A thin sheet cover hides the deck drives of a laboratory robot. Two long slots for the moving decks leave its middle unsupported, and people lean on it with up to 50 N. Design the backing that holds this middle.

Positions are y/z in mm, from the machine's mid-depth and the bench. Four M3 spacers from the side wall end in one plane at −184/150, −170/63, 60/121 and 83.5/63. The cover's inner face lies 4 mm beyond their ends. It is fixed with M3 screws at −194, −13 and 8/141, and −103 and 79/77.

Keep out of the deck slots, z 41 to 54 and 164 to 177, and clear of a motor that begins at y = 88.8. The cover must slide off forward over this part once its screws are out. 150 a year.

The gap between spacers and cover is 4 mm, so a flat 4 mm plate fills it and needs no bends. I laser-cut it from 5052 aluminium, then tap and countersink it in a jig.

It measures 289 x 100 mm, from z = 57 to 157, which keeps it between the two deck slots. Its rear edge stops at y = 88, just short of the motor.

The screws into the spacers are countersunk. A raised head would catch the cover as it slides forward. The cover's own screws go into threads cut straight into the plate; 4 mm gives eight turns of M3.

Two windows of 113 x 48 mm take out over a third of the weight. The upper bar that remains is 24 mm high. With 50 N in the middle of a 244 mm span it sees about 50 MPa and bends under 2 mm, even without help from the lower bar.

The model, in OpenSCAD:

```openscad
// Cover frame.

$fn = 96;
eps = 0.01;

SCREW_D = 3;
CLEARANCE = 3.4;
SHEET = 1.5;  // thickness of the cover
HALF_W = 307;
HOUSING_X = 246.5;

// Places as [y, z]
PANEL_SCREWS = [[-194, 141], [-13, 141], [8, 141], [-103, 77], [79, 77]];
PANEL_POSTS = [[-184, 150], [-170, 63], [60, 121], [83.5, 63]];
POST_LENGTH = 55;

xs = [HOUSING_X + SHEET, HALF_W - POST_LENGTH];
thickness = xs[1] - xs[0];
sink = 1.12 * SCREW_D;  // radius and depth of a countersink

// A rectangle between limits, its corners rounded to r.
module rounded(ys, zs, r) {
    translate([ys[0] + r, zs[0] + r])
        offset(r)
            square([ys[1] - ys[0] - 2 * r, zs[1] - zs[0] - 2 * r]);
}

// Clearance hole with its countersink, the head seating at z = 0.
module clear_for_sunk_screw() {
    translate([0, 0, -thickness - 1])
        cylinder(d = CLEARANCE, h = thickness + 2);
    translate([0, 0, -sink])
        cylinder(r1 = 0, r2 = sink + eps, h = sink + eps);
}

difference() {
    translate([xs[0], 0, 0])
        rotate([90, 0, 90])
            linear_extrude(thickness)
                difference() {
                    rounded([-201, 88], [57, 157], 4);
                    for (ys = [[-188, -75], [-63, 50]])
                        rounded(ys, [85, 133], 8);
                    // Tapped holes for the panel screws
                    for (p = PANEL_SCREWS)
                        translate(p)
                            circle(d = SCREW_D);
                }

    // The screws that hold the frame on the standoffs
    for (p = PANEL_POSTS)
        translate([xs[0], p[0], p[1]])
            rotate([0, -90, 0])
                clear_for_sunk_screw();
}
```
